- Holds a servo motor above a vertical ball screw. It rides up and down with a router's ram, so weight counts.
- Datum: screw axis, at the top of the bearing block below.
- The block's top is 130 wide and runs from 36 in front to 50 behind. It has M6 threads at (±57, ±28) and 6 mm pins at (±57, 41).
- On the block: a bearing cap, 76 in diameter. Above it: a locknut, then a 55 mm coupling from 27 to 93 high.
- The coupling's two clamp screws, at heights 39 and 81, are tightened from the front.
- The screw's end is 57.5 high. The motor's shaft is 58 long and must stop 1.5 above it. The motor sits on a plate 15 thick, with the same screw and pin pattern as the block.
- Motor: 7.5 kg, 13.8 N·m peak. 60 a year.

Height comes first: 57.5 + 1.5 + 58, less the 15 mm plate, gives 102.

The stand is a U-shaped block, milled from 6061-T6. Its pocket is open to the front, so a key reaches both coupling screws. The pocket is 84 wide and ends 41 behind the axis, which clears the 76 mm bearing cap by 4 at the sides and 3 at the back. Corners of 20 radius suit a stout cutter for the full depth.

That leaves side walls 23 thick, enough for the screw holes, and a 9 mm back wall. Long M6 screws run from the motor plate through the stand into the block, so the stand needs no threads. Peak torque puts only about 54 N sideways on each screw.

It weighs about 1.3 kg; in steel it would be 3.8.

Pins align motor and screw. The lower holes are 6.02, a slip fit over pins already in the block. The upper ones are 6, reamed together with the motor plate.

The part in FreeCAD (millimetres):

```python
"""Z motor stand."""

import FreeCAD as App
import Part
from FreeCAD import Vector

PIN_D = 6
SHORT_PIN = 16
PIN_SLIP = 6.02
SERVO = 130
RAM_Y = (-51, -36)
THRUST_BACK = 50
Z_STAND_H = 102
Z_STAND_BOLT = (57, 28)
Z_POCKET = (42, 41, 20)
Z_STAND_PINS = [(-57, 41), (57, 41)]
THREADS = {3: (0.5, 2.5, 3.4, 6.5), 4: (0.7, 3.3, 4.5, 8), 5: (0.8, 4.2, 5.5, 10), 6: (1, 5, 6.6, 11), 8: (1.25, 6.8, 9, 15), 10: (1.5, 8.5, 11, 18), 16: (2, 14, 17.5, 26)}
UP = Vector(0, 0, 1)
DOWN = Vector(0, 0, -1)


def slab(x0, x1, y0, y1, z0, z1):
    return Part.makeBox(x1 - x0, y1 - y0, z1 - z0, Vector(x0, y0, z0))


def drill(d, points, way, depth):
    return [Part.makeCylinder(d / 2, depth, p, way) for p in points]


def clear(m, points, way, depth):
    return drill(THREADS[m][2], points, way, depth)


def four(a, b=None):
    return [(i * a, j * (b or a)) for i in (-1, 1) for j in (-1, 1)]


def at_z(z, pairs):
    return [Vector(x, y, z) for x, y in pairs]


stand = slab(-SERVO / 2, SERVO / 2, RAM_Y[1], THRUST_BACK, 0, Z_STAND_H)

pocket = slab(-Z_POCKET[0], Z_POCKET[0], -80, Z_POCKET[1], 0, Z_STAND_H)
upright = [e for e in pocket.Edges if e.BoundBox.ZLength > Z_STAND_H / 2]
stand = stand.cut(pocket.makeFillet(Z_POCKET[2], upright))

holes = clear(6, at_z(0, four(*Z_STAND_BOLT)), UP, Z_STAND_H)
for d, z, way in ((PIN_SLIP, 0, UP), (PIN_D, Z_STAND_H, DOWN)):
    holes += drill(d, at_z(z, Z_STAND_PINS), way, SHORT_PIN / 2 + 1)

result = stand.cut(holes).removeSplitter()
Part.show(result)
```
